This slide sets the belt tension of a robot's track. It moves on top of a steel beam, between two steel cheeks 60 mm apart, and carries the front wheels' axle, whose body is 25.06 mm thick and must sit fast. Measured from the axle's centre in its normal place, the beam's top is 18 mm below. The head of an M12 jack bolt, 18 mm across flats, pushes from behind, 137 mm back and 12 mm up. An M10 bolt passes through both cheeks 111 mm back and 2 mm up; it clamps the slide, and must also stop it after 14 mm of travel forward and 26 mm back. An emergency stop pulls the axle backward and a little upward with 5.4 kN. It works in mud; make 40 a year.

The clamp bolt stays put while the slide moves, so it passes through a slot, and the slot's ends can serve as the stops. Forty millimetres of travel plus the bolt makes it 50 mm long; it is 10.4 mm wide.

I cut the block from 6061-T6 flat bar, 40 mm high, and mill its sides to 59.5 mm. That leaves 0.5 mm of play between welded cheeks, which the clamp bolt takes up. Anodising protects it from mud.

The axle hole is reamed to 25 mm, so the axle is pressed in 0.06 mm tight. Beneath it 5.5 mm of metal remains, and 9.5 mm above. The pull presses on the hole with 5,400 / (25 × 59.5) = 3.6 MPa.

The rear face stands 137 mm behind the axle to meet the jack bolt, whose head's flats stay 1 mm below its top. Most of the head bears above the slot, on solid metal.

The model, in OpenSCAD:

```openscad
// Tension block.

$fn = 96;

BELT_T = 10;
BAR_H = 20.5;
ROAD_R = 67;
IDLER_R = 95;
TYRE_SQUEEZE = 0.5;
ROAD_Z = BAR_H + BELT_T + ROAD_R - TYRE_SQUEEZE;
FRONT_X = -477;
IDLER_Z = 145;
STUB_D = 25;
BEAM = 60;
BEAM_TOP = ROAD_Z + BEAM / 2;
BLOCK_X = [-502, -340];  // tension block, faced to suit the welded cheeks
BLOCK_W = 59.5;
BLOCK_H = 40;
TENSION = [-14, 26];  // its travel from where it stands, toward the tail
CLAMP_X = FRONT_X + IDLER_R + 16;  // a socket passes behind the idlers' rims
CLAMP_Z = BEAM_TOP + BLOCK_H / 2;

CLAMP_SLOT = [CLAMP_X - FRONT_X - (TENSION[0] + TENSION[1]) / 2, TENSION[1] - TENSION[0] + 10, 10.4];  // middle, length, width: its ends are the stops

module slot(length, width) {
    hull()
        for (side = [-1, 1])
            translate([side * (length - width) / 2, 0])
                circle(d = width);
}

module block() {
    linear_extrude(height = BLOCK_W, center = true)
        difference() {
            translate([BLOCK_X[0] - FRONT_X, BEAM_TOP - IDLER_Z])
                square([BLOCK_X[1] - BLOCK_X[0], BLOCK_H]);
            circle(d = STUB_D);
            translate([CLAMP_SLOT[0], CLAMP_Z - IDLER_Z])
                slot(CLAMP_SLOT[1], CLAMP_SLOT[2]);
        }
}

block();
```
